One shaft across the top of a sheet store drives the hoist chains on both sides, so that the load stays level. Positions count from its middle.

- A reducer with a 30 mm hollow shaft, 116 long, sits at 0 and delivers 240 N m, half to each side.
- Ball bearing units with a 30 mm bore stand at ±1,112.
- Chain sprockets, bore 30, have their teeth at ±1,160. Their hubs reach from 1,130 to 1,165. Each chain pulls down with 3.3 kN.
- Reducer and sprockets have keyways for 8 x 7 mm keys, which sit 4 mm deep in the shaft. Each sprocket's keyway is in line with a tooth gap.
- Both sprockets must stand at the same tooth angle.
- The reducer is pushed on from one end.
- Well over a million turns in ten years; 20 a year.

Everything on this shaft has a 30 mm bore, and the reducer must slide along half its length. A plain bar without shoulders suits both. I take drawn C45 bar, 30 mm, cut to 2,336 mm, so that only the keyways need machining.

The highest bending is at the bearings, 48 mm inside the chains: 3.3 kN x 48 mm = 158 N m, or 60 MPa. The 120 N m of torque adds 23 MPa of shear. Both are low enough for C45 over a million turns.

Three keyways, 8 wide and 4 deep, are milled in line along one side. That sets both sprockets to the same angle. The middle one is 100 mm long, within the reducer's sleeve, and the outer two are 32 mm, within the hubs. The slim shaft also forgives a reducer that stands 1 mm off the bearings' line, since bending it that far takes only about 36 N.

The model, in CadQuery:

```python
"""Lift shaft."""

import cadquery as cq

SIDES = (-1, 1)  # left, right
POST_X = 1160
LIFT_CHAIN_TOOTH = 9.1  # 10B-1
LIFT_SHAFT_D, LIFT_SHAFT_L, LIFT_KEY, LIFT_GEAR_KEY = 30, 2336, (8, 7, 4, 32), (8, 7, 4, 100)
LIFT_HUB_L = 35
LIFT_KEYS = [s * (POST_X - (LIFT_HUB_L - LIFT_CHAIN_TOOTH) / 2) for s in SIDES]
long = LIFT_SHAFT_L
key = LIFT_KEY
gear_key = LIFT_GEAR_KEY
places = LIFT_KEYS

keyways = (
    cq.Workplane("YZ")
    .workplane(offset=LIFT_SHAFT_D / 2 - key[2])
    .slot2D(gear_key[3], gear_key[0], 90)
    .pushPoints([(0, z) for z in places])
    .slot2D(key[3], key[0], 90)
    .extrude(key[2])
)

shaft = (
    cq.Workplane("XY")
    .circle(LIFT_SHAFT_D / 2)
    .extrude(long / 2, both=True)
    .rotate((0, 0, 0), (0, 0, 1), 180)
    .cut(keyways)
)

result = shaft
```
